- Job: take the drive from a bevel pinion into a small differential, and close the differential's case. Datum: where the two shaft axes cross at 90 degrees; z runs along the differential.
- Pinion: 14 teeth, module 1, 22.5 degrees, reduction 2.71.
- Case: 25.4 mm across, 16.6 mm bore, end face at z = 6.7 under a 0.3 mm gasket; four M2 threads on a 10.5 mm radius.
- Bearing 10 x 15 x 4 at z = 10.5 to 14.5, with a 0.2 mm shim behind it.
- Side gear inside: back at z = 5.5, with 0.1 mm of play to the lid; hub 8 mm across, ending at z = 8.5. A 5 mm output shaft passes through, with an O-ring 5 x 1 at z = 9 to 10.
- Housing room: 41 mm across, up to z = 10.5.
- Load 1.2 N m at stall, up to 516 rpm, in grease.
- 24 a year.

A reduction of 2.71 on 14 teeth gives 38 teeth. At their mean radius of 17 mm, 1.2 N m makes 70 N. That is a light load, but wear would open the backlash that the shims set, so the gear is 42CrMo4, whose teeth can be hardened.

Making gear and lid one piece saves a joint in little room. A 16.56 mm spigot centres it in the case, and a recess 30.8 mm across clears the case's rim. The face cone and all bores are turned in one chucking, so they run true to each other. The teeth are then milled.

The back lies at z = 10, only 0.5 mm from the housing, so the M2 screws are countersunk. An 11.4 mm shoulder at z = 10.3 carries the shim, touching only the bearing's inner ring. Inside, steps of 8.1, 6.7 and 5.05 mm hold side gear, O-ring and shaft.

The part in FreeCAD (millimetres):

```python
"""Ring gear. It is also the differential's lid."""

from math import acos, atan, cos, degrees, hypot, pi, radians, sin, tan

import FreeCAD as App
import Part
from FreeCAD import Vector

SINK_SMALL = 4.6
BIG = (10, 15, 4)
DIFF_BEARING_Y = 10.5
SHIM = 0.2  # behind ring gear, case and pinion; chosen from 0.1 to 0.3 to set the backlash
RING_TEETH, BEVEL_TEETH, BEVEL_MODULE, BEVEL_WIDTH = 38, 14, 1, 4.2
BEVEL_PRESSURE, BEVEL_ADDENDUM, BEVEL_BACKLASH, BEVEL_ROOT, BEVEL_CUTTER = 22.5, 0.85, 0.1, 1.25, 1
RING_FACE = 7
RING_BACK = 10
RING_RECESS = 15.4
CASE_BORE_R = 8.3
CASE_SCREW_R = 10.5
SIDE_BACK = 5.5
SIDE_HUB_END = 8.5
Y, Z = Vector(0, 1, 0), Vector(0, 0, 1)


def contour(points):
    """A closed wire through points; a pair of points in brackets is an arc through the first to the second."""
    edges = []
    here = points[0]
    for step in [*points[1:], points[0]]:
        if isinstance(step, list):
            middle, end = step
            edges.append(Part.Arc(Vector(*here), Vector(*middle), Vector(*end)).toShape())
            here = end
        elif step != here:
            edges.append(Part.makeLine(Vector(*here), Vector(*step)))
            here = step
    return Part.Wire(edges)


def flat(points, y=0):
    """A face through points of (x, z), square to the y axis."""
    corners = [Vector(x, y, z) for x, z in points]
    return Part.Face(Part.makePolygon([*corners, corners[0]]))


def spun(points):
    """A profile of (radius, height) revolved about the z axis."""
    return flat(points).revolve(Vector(0, 0, 0), Z, 360)


def turned(outside):
    """A turned body from its outer profile, listed from its low end to its high end."""
    return spun([(0, outside[0][1]), *outside, (0, outside[-1][1])])


def polar(r, angle):
    return r * cos(radians(angle)), r * sin(radians(angle))


def gap_angle(module, teeth, pressure, backlash, r):
    """Half the angle between two involute flanks at the radius r."""
    pitch = module * teeth / 2
    base = pitch * cos(radians(pressure))
    involute = lambda r: tan(acos(base / r)) - acos(base / r)
    return degrees((pi * module / 2 + backlash) / (2 * pitch) + involute(max(r, base)) - involute(pitch))


def tooth_gap(module, teeth, pressure, addendum, dedendum, backlash):
    """The involute gap between two teeth, about +x."""
    pitch = module * teeth / 2
    root, tip = pitch - dedendum * module, pitch + (addendum + 0.1) * module
    low = max(root, pitch * cos(radians(pressure)))
    a, b, c, d = ([polar(r, s * gap_angle(module, teeth, pressure, backlash, r)) for s in (-1, 1)] for r in (root, low, (low + tip) / 2, tip))
    return contour([a[0], b[0], [c[0], d[0]], (tip + module, d[0][1]), (tip + module, d[1][1]), d[1], [c[1], b[1]], a[1]])


def heel(module, teeth, mate, height):
    """Radius and z of the point on a bevel gear's back cone that stands so many modules above the pitch cone. The cones meet at the origin."""
    cone = atan(teeth / mate)
    return module * (teeth / 2 + height * cos(cone)), module * (mate / 2 - height * sin(cone))


def toe(module, teeth, mate, width, height):
    return tuple(c * (1 - 2 * width / (module * hypot(teeth, mate))) for c in heel(module, teeth, mate, height))


def back_cone(module, teeth, mate):
    """The placement in which the teeth are those of a spur gear, and that gear's number of teeth."""
    cone = atan(teeth / mate)
    apex = Vector(0, 0, module * hypot(teeth, mate) / 2 / cos(cone))
    return App.Placement(apex, App.Rotation(Y, degrees(cone))), teeth / cos(cone)


def bevel_gaps(module, teeth, mate, dedendum, cutter):
    """The gaps between straight bevel teeth. Milled gaps are nowhere narrower than their cutter."""
    place, virtual = back_cone(module, teeth, mate)
    section = tooth_gap(module, virtual, BEVEL_PRESSURE, BEVEL_ADDENDUM, dedendum, BEVEL_BACKLASH).transformed(place.toMatrix())
    sections = []
    for f in (0.6, 1.08):
        scale = App.Matrix()
        scale.scale(f, f, f)
        sections.append(section.transformGeometry(scale))
    gap = Part.makeLoft(sections, True, True)
    root, tip = (heel(module, teeth, mate, h) for h in (-BEVEL_ROOT, BEVEL_ADDENDUM))
    sides = [(f * r, f * z) for f, (r, z) in ((0.62, root), (1.07, root), (1.07, tip), (0.62, tip))]
    gap = gap.fuse(flat(sides, -cutter / 2).extrude(Y * cutter)).Solids[0]
    return [gap.rotated(Vector(0, 0, 0), Z, k * 360 / teeth) for k in range(teeth)]


HUB_END, HUB_SHOULDER = DIFF_BEARING_Y + BIG[2], DIFF_BEARING_Y - SHIM
SEAL_SEAT = [(4.05, SIDE_BACK + 0.1), (4.05, SIDE_HUB_END + 0.1), (3.35, SIDE_HUB_END + 0.1), (3.35, SIDE_HUB_END + 1.5), (2.525, SIDE_HUB_END + 1.5), (2.525, HUB_END)]
CASE_SCREWS = [polar(CASE_SCREW_R, 45 + 90 * k) for k in range(4)]
RING = (BEVEL_MODULE, RING_TEETH, BEVEL_TEETH)
RING_TIP = heel(*RING, BEVEL_ADDENDUM)
RING_OUTSIDE = [toe(*RING, BEVEL_WIDTH, BEVEL_ADDENDUM), RING_TIP, (RING_TIP[0], RING_BACK), (5.7, RING_BACK), (5.7, HUB_SHOULDER), (5, HUB_SHOULDER), (5, HUB_END - 0.3), (4.7, HUB_END)]
RING_SPIGOT = CASE_BORE_R - 0.02

gear = turned(RING_OUTSIDE)
gear = gear.cut(Part.makeCylinder(RING_RECESS, RING_FACE))
gear = gear.cut(bevel_gaps(*RING, 0.9, BEVEL_CUTTER))
spigot_end = SEAL_SEAT[0][1]
gear = gear.fuse(Part.makeCylinder(RING_SPIGOT, RING_FACE - spigot_end, Vector(0, 0, spigot_end))).removeSplitter()
gear = gear.cut(turned(SEAL_SEAT))
for x, y in CASE_SCREWS:
    sink = SINK_SMALL / 2 - 1.1
    hole = Part.makeCylinder(1.1, RING_BACK - RING_FACE, Vector(x, y, RING_FACE))
    head = Part.makeCone(1.1, SINK_SMALL / 2, sink, Vector(x, y, RING_BACK - sink))
    gear = gear.cut(hole.fuse(head))

result = gear.removeSplitter()
Part.show(result)
```
